A small docking station stands on glass, held by a suction cup on an arm at each side. Design the bar under the station that carries both arms. The station's flat underside is 17 mm above the glass, with M4 threads at 8 mm fore and aft and 56 mm to each side of the bar's centre. Each arm lies on the bar's upper side, level with that underside, and is bolted down with M5 at 90 mm from the centre; it must be able to swing until the bolt is tight. A 40 N shove on the station makes each cup pull down with 12 N, 143 mm from the centre. Two sets a year are built.

Bending is worst at the M4 screws: 12 N × 87 mm = 1.04 N m. A bar 30 mm wide and 10 mm thick has room for that and stays 7 mm clear of the glass. Even counting only the width left beside the screw heads, 12.8 mm, the stress is about 5 MPa, so PLA will do.

The ends are rounded about the M5 holes, so that an arm can swing there without an overhanging corner. The holes take 8 mm long brass inserts. The M4 screws enter from below in counterbores 4 mm deep: the heads disappear, and a 12 mm screw reaches 6 mm into the station.

I print the bar with its upper face on the bed. That makes the face that meets station and arms the flat one, and leaves the counterbores open upwards.

CAD program (build123d, mm):

```python
"""Crossbar."""

from build123d import *

CLEAR = {2.5: 2.9, 3: 3.4, 4: 4.5, 5: 5.5, 6: 6.6}
INSERT_M5 = (6, 8)
DOCK_UNDER = 17
OUTRIGGER_W, OUTRIGGER_T, KNUCKLE_Y = 30, 10, 90
CROSSBAR_SCREWS, CROSSBAR_SINK = [(x, y) for x in (-8, 8) for y in (-56, 56)], 4
CUT = Mode.SUBTRACT
UP = (Align.CENTER, Align.CENTER, Align.MIN)


def posts(d, points, span, mode=Mode.ADD):
    with Locations(*[(x, y, min(span)) for x, y in points]):
        Cylinder(d / 2, abs(span[1] - span[0]), align=UP, mode=mode)


def holes(d, points, span):
    posts(d, points, span, CUT)


top, under = DOCK_UNDER, DOCK_UNDER - OUTRIGGER_T
with BuildPart() as bar:
    with BuildSketch(Plane.XY.offset(under)):
        SlotCenterToCenter(2 * KNUCKLE_Y, OUTRIGGER_W, rotation=90)
    extrude(amount=OUTRIGGER_T)
    chamfer(bar.faces().sort_by(Axis.Z)[0].edges(), 1)
    holes(CLEAR[4], CROSSBAR_SCREWS, (under, top))
    holes(8.6, CROSSBAR_SCREWS, (under, under + CROSSBAR_SINK))
    holes(INSERT_M5[0], [(0, -KNUCKLE_Y), (0, KNUCKLE_Y)], (under, top))

result = bar.part
```
